- One of two posts that carry everything in a robot's tower, left and right. 200 a year.
- Datum: the post's foot on the deck, and its centre line. The roof is 1496 above the foot.
- Inner side, 15 from the centre line: foot bracket, M6 at 40 and 125 up, 15 ahead and behind.
- Outer side, 15 from the centre line: four antennas centred 187, 579, 971 and 1363 up, each on four M4, 30 x 210 apart. A small aerial between the upper two has M4 at 1119 and 1215.
- Front and rear, 30 from the centre line: cross ties, M5 at 161, 553, 945 and 1262. Equipment plates, M5 at 308, 458, 700 and 850.
- Front only: M5 at 59 and 1476.
- Load: 50 N, fore or aft, 1440 up.
- Dry, indoors.

The neighbours want flat faces 30 and 60 mm apart over nearly 1.5 m. Stock rectangular tube gives that with a saw cut, so the post is 30 x 60 x 2.5 in 6063-T6, 1488 long. That leaves 8 mm under the roof.

The long side of the section lies fore and aft, where the push comes. At the lowest cross tie, with its holes taken off, 64 N m gives about 12 MPa. The top moves about 3 mm.

A 2.5 mm wall is too thin to tap, and nobody can reach inside, so every thread is a blind rivet nut in a countersunk hole. Their heads lie flush and the neighbours sit flat. The holes are drilled in a jig, since they set the height of all that the tower carries. Front and rear are drilled alike. A post turned half round then fits the other side, and a few holes stay empty.

The part in build123d (millimetres):

```python
"""Upright. Aluminium tube 30 x 60, drilled in a jig: its holes set the height of all that the tower carries."""

from build123d import *

ALU = 1.9
DECK_Z = 322
SILL_Z = 367
MODULE = 392
WAISTS = [705 + k * MODULE for k in range(3)]
LEVELS = [WAISTS[0] + (k - 0.5) * MODULE for k in range(4)]  # middles of the four antennas, above the floor; the deck lies at DECK_Z
STAY_Z = 1784
UPRIGHT_W = 30
UPRIGHT_D = 60
UPRIGHT_L = 1488
UPRIGHT_WALL, UPRIGHT_R, UPRIGHT_SCREW_Y = 2.5, 3, 15
RIVET_NUT = {4: (6, 7, 7.5, 4.5), 5: (7, 8, 8.5, 5.5), 6: (9, 10, 10, 6.5)}  # by thread: hole, countersunk head, length when set, threaded length
BRACKET_SCREW_ZS = (40, 125)
BULKHEAD_LEVELS = [*LEVELS[:3], 1610]  # screws that hold the robot's covers to the cross ties, above the floor
TAB_SCREW = 14
BULKHEAD_ZS = [z - TAB_SCREW for z in BULKHEAD_LEVELS]
EQUIPMENT_SCREW_Z = 75
ANTENNA_SCREW_Z = 105
AERIAL_HOLES = 96
HIGH = (Align.CENTER, Align.CENTER, Align.MAX)
SIDES = (1, -1)
UP = (0, 0, 1)


def at(point, up=UP, along=None):
    """A place whose z points along up."""
    return Location(Plane(point, x_dir=along, z_dir=up))


def upright_holes():
    """Thread and place of each rivet nut's hole, seen from the upright's foot. Both narrow faces are drilled alike, so one piece serves both sides."""
    tabs = [SILL_Z + TAB_SCREW, STAY_Z + TAB_SCREW, *[z + ALU - TAB_SCREW for z in BULKHEAD_ZS]]
    plates = [z + k * EQUIPMENT_SCREW_Z for z in WAISTS[:2] for k in SIDES]
    outer = [(s * UPRIGHT_SCREW_Y, z + k * ANTENNA_SCREW_Z) for z in LEVELS for s in SIDES for k in SIDES]
    outer += [(0, WAISTS[2] + k * AERIAL_HOLES / 2) for k in SIDES]
    return [*[(4, at((UPRIGHT_W / 2, y, z - DECK_Z), (1, 0, 0))) for y, z in outer],
            *[(5, at((0, k * UPRIGHT_D / 2, z - DECK_Z), (0, k, 0))) for k in SIDES for z in sorted(tabs + plates)],
            *[(6, at((-UPRIGHT_W / 2, k * UPRIGHT_SCREW_Y, z), (-1, 0, 0))) for k in SIDES for z in BRACKET_SCREW_ZS]]


with BuildPart() as upright:
    with BuildSketch():
        RectangleRounded(UPRIGHT_W, UPRIGHT_D, UPRIGHT_R)
        offset(amount=-UPRIGHT_WALL, mode=Mode.SUBTRACT)
    extrude(amount=UPRIGHT_L)
    for d, (hole, head, *_) in RIVET_NUT.items():
        with Locations(*[place for size, place in upright_holes() if size == d]):
            Cylinder(hole / 2, 2 * UPRIGHT_WALL, align=HIGH, mode=Mode.SUBTRACT)
            Cone(hole / 2, head / 2, (head - hole) / 2, align=HIGH, mode=Mode.SUBTRACT)

result = upright.part
```
